The lid of a portable video case needs a front frame that carries its display. Datum is the lid's centre, with x along it and y toward the hinge. The recess is 241 x 177 mm.

- The display module is 222 x 128 x 6 mm, centred at (0, -5), and is taped on from behind. Its picture is 210 x 118 mm.
- Six lid bosses take 2.9 mm tapping screws at x = -100, -3 and 88, y = -77 and 75. Four thinner ones take 2.2 mm screws at x = ±114.5, y = -61 and 41.
- Five 5 mm keys come through at y = 75, from x = 21 in steps of 13.2.
- A 1/4-inch antenna socket sits at (106, -77), and a cable grommet for an 8 mm hole and 3 mm wall at (108, 78).

It carries 0.3 kg and gets the knocks of a van. 50 a year.

Everything here mounts on one flat face, so the frame is a sheet part: 3 mm ABS, routed in one set-up with no tooling to pay off. The grommet is made for that thickness too.

At 238 x 174 mm it leaves about 1.5 mm all round in the recess, enough for the lid's own tolerance. The window matches the picture at 210 x 118 mm. Its corners have a radius of 1.6 mm, which a small cutter leaves without a second operation.

The window leaves only 14 mm of frame at each side, and the display hangs on it. That is where the four thin side screws go, in 2.4 mm holes; the other six have 3.2 mm. With ten fixings the narrow sides can't bow under the module's weight.

The keys get 5.5 mm holes, so a slightly shifted key strip doesn't bind. The socket's hole is 6.5 mm.

The part in build123d (millimetres):

```python
"""Lid bezel."""

from build123d import *

M3_CLEAR = 3.2
CORNER = 1.6  # inside corners of routed plates
GROMMET_HOLE = 8
SMALL_CLEAR = 2.4
PANEL_T = 3
PANEL_L = 236
PANEL_W = 172
PANEL_R = 9
BEZEL_CORD = (108, 78)
SCREEN_AT = (0, -5)
SCREEN_SIZE = (210, 118)
BEZEL_SCREWS = [(x, y) for x in (-100, -3, 88) for y in (-77, 75)]
BEZEL_SIDE_SCREWS = [(side * 114.5, y) for side in (-1, 1) for y in (-61, 41)]
KEYS, KEY_D, SMA_AT, SMA_HOLE = [(21 + 13.2 * k, 75) for k in range(5)], 5, (106, -77), 6.5


def holes(d, points):
    with Locations(*points):
        Circle(d / 2, mode=Mode.SUBTRACT)


with BuildPart() as p:
    with BuildSketch():
        RectangleRounded(PANEL_L + 2, PANEL_W + 2, PANEL_R)
        with Locations(SCREEN_AT):
            RectangleRounded(*SCREEN_SIZE, CORNER, mode=Mode.SUBTRACT)
        holes(M3_CLEAR, BEZEL_SCREWS)
        holes(SMALL_CLEAR, BEZEL_SIDE_SCREWS)
        holes(KEY_D + 0.5, KEYS)
        holes(SMA_HOLE, [SMA_AT])
        holes(GROMMET_HOLE, [BEZEL_CORD])
    extrude(amount=PANEL_T)

result = p.part
```
